- Carries a rubber tyre on a small motor's shaft; the tyre throws foam balls.
- Shaft: 1.99 across, ending 9.5 from the motor's face. A fixed boss, 6 across, stands 1.6 out of that face.
- Tyre: 25 across, 8 wide, bore 18. Its middle must be 11.1 from the motor's face, where the balls' centres pass.
- The balls' floor is 22.6 from the motor's face.
- Speed: 13,000 rpm. Motor torque: 0.008 N m at most.
- The tyre must run true and in balance, since the motor has only plain bearings.
- The hub must come off the shaft again, because the motor may need replacing.
- Production: a single piece.

At 13,000 rpm, true running matters most. I turn the hub from 6061 aluminium and cut tyre seat, collar and bore in one chucking, so they share one axis.

The seat is 17.96 mm across and 8 mm long, which leaves a thin film for glue in the tyre's 18 mm bore. A collar, 20 mm across and 5 mm long, stops the tyre at its place: 2.1 mm gap to the motor, 5 mm collar and half the tyre make 11.1 mm. The gap clears the fixed boss by 0.5 mm.

The collar also holds the screws. Two M3 set screws grip the shaft from opposite sides, 3 mm from the end, so they balance each other and stay in reach beside the tyre. The shaft reaches 7.4 mm into the hub, well past them. The 8 mm screws end inside the collar, so nothing sticks out. The bore is 2 mm, and the end edges have 0.3 mm chamfers.

The part in build123d (millimetres):

```python
"""Flywheel hub. Two set screws, opposite for balance, grip the motor's shaft; the tyre is glued on, up to the collar.

z = 0 is the collar's end, 2.1 from the motor's face; z runs away from the motor."""

from build123d import *

FLYWHEEL_W = 8
TYRE_BORE = 18
FLY_EDGE = 0.3
GLUE_PLAY = 0.04
FLY_COLLAR_D = 20
FLY_COLLAR_L = 5
FLY_SCREW_Z = 3
SHOOTER_SHAFT = (2, 9.5)
MIN_Z = (Align.CENTER, Align.CENTER, Align.MIN)

with BuildPart() as hub:
    Cylinder(FLY_COLLAR_D / 2, FLY_COLLAR_L, align=MIN_Z)
    Cylinder((TYRE_BORE - GLUE_PLAY) / 2, FLY_COLLAR_L + FLYWHEEL_W, align=MIN_Z)
    Hole(SHOOTER_SHAFT[0] / 2)
    rims = hub.edges().filter_by(GeomType.CIRCLE).group_by(Axis.Z)
    chamfer(rims[0] + rims[-1], FLY_EDGE)
    with BuildSketch(Plane.XZ):
        with Locations((0, FLY_SCREW_Z)):
            Circle(3 / 2)  # M3
    extrude(amount=FLY_COLLAR_D, both=True, mode=Mode.SUBTRACT)

result = hub.part
```
